The upper arm of a 20 kg palletizing robot needs a hollow link between two end flanges whose shoulders are 575 mm apart. Each flange has a spigot of 109.7 mm diameter: one reaches 67 mm into the link, the other 33 mm. Each spigot has eight M5 threads round it, the first at 22.5°, lying 47 mm from the one shoulder and 13 mm from the other. A band clamp 22 mm wide closes round the link over each ring of screws. The bonding gap should stay between 0.15 and 0.3 mm a side. Bending reaches 1,150 N m at peak, and sag shows at the tool. Cables run inside, a diameter of 140 mm is free outside, and the hall is dry. Quantity: 200 a year.

The spigots ask for a bore of about 110 mm, and its tolerance matters more than the outside's. Cylinder tube, cold drawn to H11, gives 110.00 to 110.22 mm. That leaves 0.15 to 0.26 mm a side for the glue with no boring.

A wall of 5 mm makes the outside 120 mm. The section modulus is 49,900 mm³, so 1,150 N m gives 23 MPa, and under 30 MPa where the screw holes take their share. Strength is ample; the large diameter is there for stiffness. In 6061 the tube weighs 2.8 kg, and every kilogram here loads the shoulder.

It is sawn to 575 mm and drilled with two rings of eight holes, countersunk so that the screw heads lie below the surface. Then it is powder coated on the outside only, with plugs in both ends as deep as the spigots: a coat of 0.06 to 0.1 mm in the bore would narrow the glue's gap to as little as 0.05 mm a side, and the glue would hold on paint instead of metal.

The part in OpenSCAD (millimetres):

```openscad
// Upper arm tube.

$fn = 96;

UPPER_ARM = 850;
SHOULDER_REACH = 122;  // to the neck's face
ELBOW_DRIVE_REACH = 97;

d = 120;
wall = 5;
m = 5;
SHOULDER_FLANGE_LENGTH = 16;
SHOULDER_FLANGE_SCREWS = 47;
UPPER_ELBOW_FLANGE_LENGTH = 40;
UPPER_ELBOW_FLANGE_SCREWS = 13;
length = UPPER_ARM - SHOULDER_REACH - SHOULDER_FLANGE_LENGTH - ELBOW_DRIVE_REACH - UPPER_ELBOW_FLANGE_LENGTH;
screws = [SHOULDER_FLANGE_SCREWS, length - UPPER_ELBOW_FLANGE_SCREWS];
TUBE_SCREWS = 8;
CLEAR = 5.5;  // clearance hole for M5
SUNK = 0.3;  // a countersunk head lies this far under the face
sink = 2.24 * m + 2 * SUNK;
eps = 1;

// A countersunk hole from the face at z = 0 up through a wall.
module cutter(d, depth, sink) {
    rotate_extrude()
        polygon([
            [0, -1.5],
            [sink / 2 + 1.5, -1.5],
            [d / 2, (sink - d) / 2],
            [d / 2, depth + eps],
            [0, depth + eps]
        ]);
}

// Holes on a barrel, half a pitch off the x axis, each toward the axis.
module tube_holes() {
    for (z = screws, k = [0 : TUBE_SCREWS - 1])
        rotate([0, 0, 360 * (k + 0.5) / TUBE_SCREWS])
            translate([d / 2, 0, z])
                rotate([0, -90, 0])
                    cutter(CLEAR, wall, sink);
}

difference() {
    linear_extrude(height = length)
        difference() {
            circle(d = d, $fn = 192);
            circle(r = d / 2 - wall, $fn = 192);
        }
    tube_holes();
}
```
